Ninety-six syringes stand side by side at 9 mm pitch in our liquid handler, each directly on its needle. This part holds the needle, supports the syringe above it and takes a disposable tip below.

Heights are from the top face of the 12 mm plate it hangs in, which is tapped M6 x 0.75 right through. A PTFE seal with a 5 mm flange sits at that face. The needle, 0.8 mm outside, runs from 4 mm above to 51 mm below. Tips grip a cone that measures 5.45 mm at 20 mm below and 4.75 mm at 30 mm below. A stripper plate with 5.8 mm holes has its top 17.5 mm below, and moves down 5.5 mm from there.

Tips, or cartridges on the needle, take 5 N to seat and up to 9 N to pull off. The needle must stay in line meanwhile. With the stripper plate removed, a technician must be able to unscrew any one hub from below. Samples contain water, ethanol and acetonitrile. Yearly need: 28,800.

At 28,800 a year a mould pays, and PEEK withstands all three liquids. It is moulded round the needle and grips 43 mm of it, so a 9 N pull loads the joint by only 9 / (π x 0.8 x 43) = 0.08 MPa. No adhesive comes near the sample.

The thread fills the 12 mm plate, and its flat top supports the seal. A hexagon below it seats against the plate's underside. At 5 mm high it ends 0.5 mm above the stripper plate. It is 6.35 mm across flats and 7.33 mm across corners, which leaves at least 1.67 mm between neighbours for the wall of a socket.

Next, a 5.45 mm neck passes the stripper's holes with 0.17 mm a side and runs into the tip cone. A nose tapering from 4 to 2 mm then supports the needle for another 13 mm, so 8 mm stands bare instead of 21.

Round the thread and hexagon, the mould parts through the axis and two corners of the hexagon. The thread then releases sideways, and no flat lies along the pull. Below the hexagon the cavity is undivided, and the hub draws out of it lengthwise. A seam down the cone could let air past the tip, and the syringe would then draw short.

CAD program (OpenSCAD, mm):

```openscad
// Probe hub.

$fn = 96;
eps = 0.01;

SUPPORT_Z0 = -174;
SUPPORT_Z1 = -162;
NEEDLE_D = 0.8;
HUB_THREAD = 6;
HUB_HEX = 6.35;
HUB_CONE = [[4.75 / 2, -30], [5.45 / 2, -20]];  // tip cone 200

shoulder = SUPPORT_Z0 - SUPPORT_Z1;

module hexagon(flats, start, end) {
    translate([0, 0, start])
        linear_extrude(end - start)
            circle(d = flats / cos(30), $fn = 6);
}

// Revolves [radius, z] points about z.
module turned(profile) {
    rotate_extrude()
        polygon(concat(
            [[0, profile[0][1]]],
            profile,
            [[0, profile[len(profile) - 1][1]]]
        ));
}

module hub() {
    difference() {
        union() {
            turned([
                [1, -43],
                [2, HUB_CONE[0][1]],
                HUB_CONE[0],
                HUB_CONE[1],
                [HUB_CONE[1][0], shoulder],
                [HUB_THREAD / 2, shoulder],
                [HUB_THREAD / 2, 0]
            ]);
            hexagon(HUB_HEX, shoulder - 5, shoulder);
        }
        translate([0, 0, -43 - eps])
            cylinder(d = NEEDLE_D, h = 43 + 2 * eps);
    }
}

hub();
```
